- Each end of a ball nut needs a ring that keeps grease in and fine metal dust out.
- Nut: recess 54 mm in diameter and 6 mm deep; the ring ends flush with the nut's face, which is the datum.
- Two M3 set screws come radially through the nut's wall, opposite each other, 3 mm in from the face. Their tips stop at 24.95 mm from the axis. The nut is 57 mm long; in line with one screw at each end, the shaft's groove is centred 3.5 mm in from the face.
- Shaft: 40 mm, turning at up to 500 rpm. Its right-hand groove has a 5 mm lead, takes 3 mm balls on a 41 mm circle, and has a rounded root relief, 1.5 mm wide and 37.2 mm in diameter.
- Drag must stay low.
- At one end a steel collar, flat out to 44 mm diameter, can press on the ring with 11.3 kN in a motor stall. Renewal after a harder crash is allowed.
- Damp air; two a nut, 800 a year.

A plain bore would leave the shaft's groove open as a path for dust. So the ring has a helical lip that follows the groove, just clear of it: a gap seal, with almost no drag.

Acetal suits it, as it hardly swells in damp and cuts cleanly. The ring is turned from tube, and the helix is cut inside.

The lip's tip is at 38 mm diameter, 1 mm below the shaft's surface and 0.4 mm above the root relief. It is 0.7 mm wide at the tip, with flanks 80° apart. Between its turns the bore is 40.4 mm, which clears the ridges by 0.2 mm.

Outside, 53.9 mm slips into the recess, so the ring can be turned until its lip lines up with the groove. Two dimples, 3.1 mm wide and 2 mm deep, then take the screw tips and fix that angle.

The collar bears between 40.4 and 44 mm: 11,300 / 239 = 47 MPa at stall.

CAD program (CadQuery, mm):

```python
"""Wiper. Its origin is its middle, 3 mm in from the nut's face; z points out of the nut,
and x to the screw where the groove is centred 3.5 mm in from that face."""

import math
import cadquery as cq

LEAD = 5
EDGE = 0.5
NUT_L = 57
WIPER_D = 53.9
WIPER_T, WIPER_BORE, LIP_BORE, LIP_TIP, LIP_ANGLE = 6, 40.4, 38, 0.7, 80  # a gap seal, just clear of the shaft
DIMPLE_D, DIMPLE_DEPTH = 3.1, 2  # the wiper screws enter the wipers
WIPER_AT = (NUT_L - WIPER_T) / 2
GRUB_AXES = ["YZ", "ZY"]


def one_turn(section, d):
    """A section swept once round a helix of diameter d."""
    helix = cq.Wire.makeHelix(LEAD, LEAD, d / 2)
    points = [(d / 2 + x, z) for x, z in section]
    return cq.Workplane("XZ").polyline(points).close().sweep(helix, isFrenet=True)


depth = (WIPER_BORE - LIP_BORE) / 2 + EDGE
slope = math.tan(math.radians(LIP_ANGLE / 2))
wide = (LEAD - LIP_TIP) / 2 + EDGE * slope
narrow = wide - depth * slope
# the shaft's ridge runs here, between two turns of the lip
gap = [(-EDGE, -wide), (depth - EDGE, -narrow), (depth - EDGE, narrow), (-EDGE, wide)]
groove = one_turn(gap, LIP_BORE).val()
grooves = (
    cq.Workplane("XY")
    .pushPoints([(0, 0, k * LEAD - WIPER_AT % LEAD) for k in (-1.5, -0.5, 0.5)])
    .eachpoint(lambda loc: groove.moved(loc))
)

bore = (
    cq.Workplane(cq.Plane(origin=(0, 0, 0), xDir=(0, 1, 0), normal=(0, 0, 1)))
    .circle(LIP_BORE / 2)
    .extrude(WIPER_T, both=True)
)
wiper = (
    cq.Workplane("XY")
    .circle(WIPER_D / 2)
    .extrude(WIPER_T / 2, both=True)
    .faces("<Z or >Z")
    .edges()
    .chamfer(EDGE)
    .cut(bore)
    .cut(grooves)
)
for axis in GRUB_AXES:
    dimple = (
        cq.Workplane(axis)
        .workplane(offset=WIPER_D / 2 - DIMPLE_DEPTH)
        .circle(DIMPLE_D / 2)
        .extrude(DIMPLE_DEPTH)
    )
    wiper = wiper.cut(dimple)

result = wiper
```
